- Covers the air outlet of a clean bench. It keeps fingers and dropped tools off the fine filter behind, and holds a thin polyester mesh flat across the flow.
- Outlet in the wall: 1062 mm wide, 625 high. Datum: its centre.
- M3 threads in the wall: five at 269.5 spacing, 318.5 above and below; one more at 539 to each side, at mid-height.
- Worktop and canopy lie 332.5 below and above. The lower edge must stay at least 5 mm off the worktop, clear of spills. Glazing channels begin 586 to each side.
- The mesh is glued to the front and must lie flat. It has a 7 mm hole at each screw, whose head may not stand proud.
- Air: 1100 m³/h; at least 45% of the outlet open.
- Wiped with 70% ethanol. 300 a year.

A mesh alone would belly out in the flow, so it needs many narrow bars to be glued to. The plate has 405 slots, 81 across and 5 high, each 110 x 8 mm. The upright bars between them are 5 mm wide. Slots open 0.351 of the outlet's 0.664 m², or 53%, and 8 mm is too narrow for a finger.

Hundreds of equal slots suit a turret punch, which repeats the same hits for each. Aluminium 5052 punches cleanly, is light and takes a coat against ethanol. A plain margin of about 25 mm all round keeps the sheet stiff and carries the twelve screws.

The thickness of 2.28 mm comes from those screws: an M3 countersink 6.8 mm wide goes 1.7 mm deep, and the heads must not stand proud.

The plate measures 1100 x 651 mm. It laps the outlet on every side and ends 7 mm above the worktop.

CAD program (CadQuery, mm):

```python
"""Diffuser plate."""

import cadquery as cq

TOP_Z = 770
SOFFIT_Z = 1435
DIFFUSER_W = 1100
DIFFUSER_H = SOFFIT_Z - TOP_Z - 14
DIFFUSER_T = 2.28
SPILL_LIP = 20
WINDOW_W, WINDOW_H = 1062, SOFFIT_Z - TOP_Z - 2 * SPILL_LIP
VENT, VENT_PITCH, VENTS = (110, 8), (13, 123), (81, 5)
CLEAR = {3: 3.4, 4: 5, 6: 7}
SINK = 6.8


def rim(size, across, up):
    """Screws round a panel: the two rows, the column at -x and the column at +x."""
    w, h = size
    rows = [(w * (i / (across - 1) - 0.5), y) for y in (-h / 2, h / 2) for i in range(across)]
    return rows + [(x, h * (j / (up - 1) - 0.5)) for x in (-w / 2, w / 2) for j in range(1, up - 1)]


DIFFUSER_HOLES = rim((WINDOW_W + 16, WINDOW_H + 12), 5, 3)

plate = (
    cq.Workplane("XY")
    .rect(DIFFUSER_W, DIFFUSER_H)
    .rarray(*VENT_PITCH, *VENTS)
    .slot2D(*VENT, angle=90)
    .extrude(DIFFUSER_T)
    .faces(">Z")
    .workplane(origin=(0, 0, DIFFUSER_T))
    .pushPoints(DIFFUSER_HOLES)
    .cskHole(CLEAR[3], SINK, 90)
)

result = plate
```
